Please design the coloured ring that wraps the front of a toy quadcopter's two body shells. We don't want to paint it.

Take y from the rotors' centre, nose toward -y, and heights from the shells' seam. The ring slides on from the front and fills the space between a step in the shells at y -9 and the nose at y -21.5. Its outside must run flush: half width 14.7, 14.6 up and 14.2 down at y -9; 14.2, 13.1 and 12.8 at y -21.5. The shells' seat lies 1.05 inside that skin. Two arms leave the centre at 45° through the ring, 8.4 wide, from 4.3 below the seam to 3.5 above. Behind each arm the shells fill the corner themselves. A circuit board inside gives off 0.65 W, and that heat needs a way out underneath. We'll build 200,000 a year.

A separate ring brings the colour without paint, so I injection mould it in yellow ABS. The wall is 0.95, which leaves 0.1 play on a seat 1.05 deep.

The ring has to pass two arms while sliding on from the front, so each arm gets a notch that is open to the rear, with 0.1 clearance. That leaves a strip just over 1 mm wide ahead of each arm. The strip is weak while the ring is loose, but once fitted the ring is shut in between the step and the nose. It needs no catches of its own.

It is moulded along its axis: the inside widens toward the rear, so the core draws out that way and forms the notches too. Seven slots underneath, each 1.7 wide and 8.6 long, let the board's heat out. They open across the pull, so one slide from below forms them. The cut ends 8.5 below the seam, because the wall's inside lies only about 9.25 below it at the front outer corners of the two outermost slots. A cut that ended 9.5 below would leave a film there, up to about 0.25 thick.

CAD program (FreeCAD, mm):

```python
"""Front band."""

import math

import FreeCAD as App
import Part
from FreeCAD import Vector

SEAM = 17.5  # height of the seam between the shells, and of the camera's axis
COVER_WALL = 0.95  # lower shell, bands and tail cap
GAP = 0.1  # play between mouldings
DRAFT = 0.6
SEAM_DRAFT = 1.5
ARM_ANGLE = 45
NOSE_Y = -21.5
FRONT_Y = -9
FRONT_ROWS = [(NOSE_Y, 14.2, 13.1, 12.8, 2.3), (FRONT_Y, 14.7, 14.6, 14.2, 2.5)]
ARM_HALF, ARM_UP, ARM_DOWN = 4.2, 3.5, 4.3
ARM_FULL_UP, ARM_FULL_DOWN = 2.1, 4
VENT_W, VENT_PITCH, VENT_COUNT = 1.7, 2.9, 7
BAND_VENTS = (-15.6, 8.6)

X, Z = Vector(1, 0, 0), Vector(0, 0, 1)


def tan(degrees):
    return math.tan(math.radians(degrees))


def spline(points, start, end):
    """A cubic spline through points at the parameters 0, 1, 2..., with the given derivatives at its ends."""
    last = len(points) - 1
    slopes = [start] + [Vector() for _ in range(last - 1)] + [end]
    for _ in range(30):  # each sweep leaves about a quarter of the error
        for k in range(1, last):
            slopes[k] = ((points[k + 1] - points[k - 1]) * 3 - slopes[k - 1] - slopes[k + 1]) * 0.25
    poles = [points[0], points[0] + start * (1 / 3)]
    for k in range(1, last):
        poles.append(points[k] * 2 - points[k + 1] + (slopes[k] * 2 + slopes[k + 1]) * (1 / 3))
    poles += [points[last] - end * (1 / 3), points[last]]
    curve = Part.BSplineCurve()
    curve.buildFromPolesMultsKnots(poles, [4] + [1] * (last - 1) + [4], [float(k) for k in range(last + 1)], False, 3)
    return curve.toShape()


def arch(half, rise, full):
    """Half a rounded-square outline, from +x to -x. It leans in from its ends by the seam's draft."""
    lean, steps = tan(SEAM_DRAFT) * abs(rise), 12
    points = []
    for k in range(steps + 1):
        c, s = math.cos(math.pi * k / steps), math.sin(math.pi * k / steps)
        r = (abs(c) ** full + abs(s) ** full) ** (-1 / full)
        points.append(Vector((half - lean * r * s) * r * c, 0, rise * r * s))
    speed = math.pi / steps
    return spline(points, Vector(-lean, 0, rise) * speed, Vector(-lean, 0, -rise) * speed)


def section(half, up, down, full_up, full_down):
    """The outline of a cross section in the XZ plane, with its origin on the seam."""
    return Part.Wire([arch(half, up, full_up), arch(half, -down, full_down)])


def row_at(rows, y):
    """The fuselage's row at y, between or beyond the given ones."""
    a, b = rows
    return tuple(p + (q - p) * (y - a[0]) / (b[0] - a[0]) for p, q in zip(a, b))


def stretch(rows, y0, y1):
    """The same skin from y0 to y1."""
    return [row_at(rows, y0), row_at(rows, y1)]


def hull(rows, inset=0):
    """The fuselage's skin through rows as a solid."""
    wires = [
        section(half - inset, up - inset, down - inset, full, full).translated(Vector(0, y, SEAM))
        for y, half, up, down, full in rows
    ]
    return Part.makeLoft(wires, True, True)


def arm(r0, r1, inset=0):
    """An arm along +x from r0 to r1."""
    outline = section(ARM_HALF - inset, ARM_UP - inset, ARM_DOWN - inset, ARM_FULL_UP, ARM_FULL_DOWN)
    outline = outline.rotated(Vector(), Z, 90).translated(Vector(r0, 0, SEAM))
    return Part.Face(outline).extrude(X * (r1 - r0))


def slot(x, y, z, length, width):
    """The outline of a slot along y, around (x, y, z)."""
    r = width / 2
    y0, y1 = y - length / 2 + r, y + length / 2 - r
    a, b = Vector(x + r, y0, z), Vector(x + r, y1, z)
    c, d = Vector(x - r, y1, z), Vector(x - r, y0, z)
    return Part.Wire([
        Part.LineSegment(a, b).toShape(),
        Part.Arc(b, Vector(x, y1 + r, z), c).toShape(),
        Part.LineSegment(c, d).toShape(),
        Part.Arc(d, Vector(x, y0 - r, z), a).toShape(),
    ])


def vents(z, middle, length, depth):
    """A row of cooling slots along y, from z up. They narrow upwards, for draft."""
    narrowing = 2 * depth * tan(DRAFT)
    slots = []
    for k in range(VENT_COUNT):
        x = (k - (VENT_COUNT - 1) / 2) * VENT_PITCH
        bottom = slot(x, middle, z, length, VENT_W)
        top = slot(x, middle, z + depth, length - narrowing, VENT_W - narrowing)
        slots.append(Part.makeLoft([bottom, top], True, True))
    return slots


def arm_notch(clearance):
    """What the front band leaves free behind the crest of the left arm, so that it can slide on."""
    low = SEAM - ARM_DOWN - clearance
    high = SEAM + ARM_UP + clearance
    corners = [(12.5, -12.5), (16, -16), (16, FRONT_Y + 0.5), (12.5, FRONT_Y + 0.5)]
    outline = Part.makePolygon([Vector(x, y, low) for x, y in corners + corners[:1]])
    return Part.Face(outline).extrude(Z * (high - low))


def band_notches():
    """Room for the two arms that pass through the band."""
    notch = arm(12, 28, -GAP).rotated(Vector(), Z, -ARM_ANGLE)
    notch = notch.fuse(arm_notch(GAP + 0.05)).removeSplitter()
    return [notch, notch.mirror(Vector(), X)]


def make_front_band():
    band = hull(FRONT_ROWS)
    band = band.cut(hull(stretch(FRONT_ROWS, NOSE_Y - 1, FRONT_Y + 1), COVER_WALL))
    band = band.cut(band_notches() + vents(2, *BAND_VENTS, 7))  # deep enough for the outermost slots, where the wall curves up
    return band.removeSplitter()


result = make_front_band()
Part.show(result)
```
